Design the cover that keeps knocks and falling dirt off a safety laser scanner at the left end of a palletizing cell, about 290 mm above the floor where people walk past. Take the scanner's pivot screw as datum, x forward, y to its left, z up from its bracket's foot. The bracket's upright has its rear face at x = -37, is 100 mm wide and 160 mm high, and has two M5 threads at y = ±18, z = 150. The scanner reaches from x = -32 to 60 and y = ±55, with its front corners rounded to 42 mm and its top at z = 138; its scanning window below the head must stay open in front and at the sides. The cover should take a 100 N push on its front edge. The hall is hosed down. We need 100 a year.

The cover is a roof with one folded lip, so nothing hangs in front of the scanning window. I laser cut it from 2 mm stainless 304, which stands hosing without paint, and fold it once.

The lip lies on the upright's rear face, with two 5.5 mm holes 14 mm under the roof for the M5 threads. That puts the roof's underside at z = 164, 4 mm over the bracket and 26 mm over the scanner. The roof runs forward to x = 65, just past the scanner. A 100 N push there acts 102 mm from the lip, which bears on the upright's full 100 mm: 10,200 / (100 x 2² / 6) = 153 MPa. That is below the steel's yield of about 210, but the push still has to be tested.

The two front corners have 48 mm radii, as they stand at shin height. The lip's lower corners stand there too, and the right one hangs 53 mm beyond the upright, where a square corner could cut a leg. Both are rounded to 10 mm, and all edges are deburred. The roof reaches 103 mm to the right and 62 mm to the left, and runs straight back on both sides, with the lip along its whole rear edge. Cut back to 29 mm at the left rear, it would leave 39 x 26 mm of the scanner's head open to falling dirt, and the lip would bear on only 79 mm of the upright, at 194 MPa. The whole roof hides the scanner's display, so the cover comes off by its two screws when that must be read.

CAD program (FreeCAD, mm):

```python
"""Left scanner hood. x and y are the brief's; z = 0 is the roof's underside, 164 above the bracket's foot."""

import math

import FreeCAD as App
import Part
from FreeCAD import Vector

SCANNER_BACK = 32
SCANNER_POST = (100, 160, 5)
HOOD_DEPTH, HOOD_FAR, HOOD_NEAR, HOOD_CORNER, HOOD_LIP = 104, 103, 62, 48, 20
CLEARANCE = {2.5: 2.9, 3: 3.4, 4: 4.5, 5: 5.5, 6: 6.6, 8: 9, 10: 11, 12: 13.5, 20: 22}

HOOD_SCREWS, HOOD_UNDER = [(x, SCANNER_POST[1] - 10) for x in (-18, 18)], SCANNER_POST[1] + 4
side = -1

t, r, back = 2, 2.5, -SCANNER_BACK - SCANNER_POST[2]
heel, front, far, near = back + r, back - t + HOOD_DEPTH, side * HOOD_FAR, -side * HOOD_NEAR


def bend_point(radius, angle):
    """A point of the bend between roof and lip, in the section at the far side."""
    a = math.radians(angle)
    return Vector(heel + radius * math.cos(a), far, -r + radius * math.sin(a))


# roof, bend and lip in one section
outer = [bend_point(r + t, angle) for angle in (90, 135, 180)]
inner = [bend_point(r, angle) for angle in (180, 135, 90)]
lip_outer = Vector(back - t, far, -r - HOOD_LIP)
lip_inner = Vector(back, far, -r - HOOD_LIP)
roof_under = Vector(front, far, 0)
roof_top = Vector(front, far, t)
section = Part.Wire([
    Part.LineSegment(roof_under, roof_top).toShape(),
    Part.LineSegment(roof_top, outer[0]).toShape(),
    Part.Arc(*outer).toShape(),
    Part.LineSegment(outer[2], lip_outer).toShape(),
    Part.LineSegment(lip_outer, lip_inner).toShape(),
    Part.LineSegment(lip_inner, inner[0]).toShape(),
    Part.Arc(*inner).toShape(),
    Part.LineSegment(inner[2], roof_under).toShape(),
])
part = Part.Face(section).extrude(Vector(0, near - far, 0))

# the roof's front corners
corners = [e for e in part.Edges
           if abs(e.CenterOfMass.x - front) < 0.01 and abs(e.Length - t) < 0.01]
part = part.makeFillet(HOOD_CORNER, corners)

# the lip's lower corners, at shin height
corners = [e for e in part.Edges
           if abs(e.CenterOfMass.z + r + HOOD_LIP) < 0.01 and abs(e.Length - t) < 0.01]
part = part.makeFillet(10, corners)

# screw holes through the lip
for x, y in HOOD_SCREWS:
    part = part.cut(Part.makeCylinder(CLEARANCE[5] / 2, t + 2, Vector(back - t - 1, -x, y - HOOD_UNDER), Vector(1, 0, 0)))

result = part
Part.show(result)
```
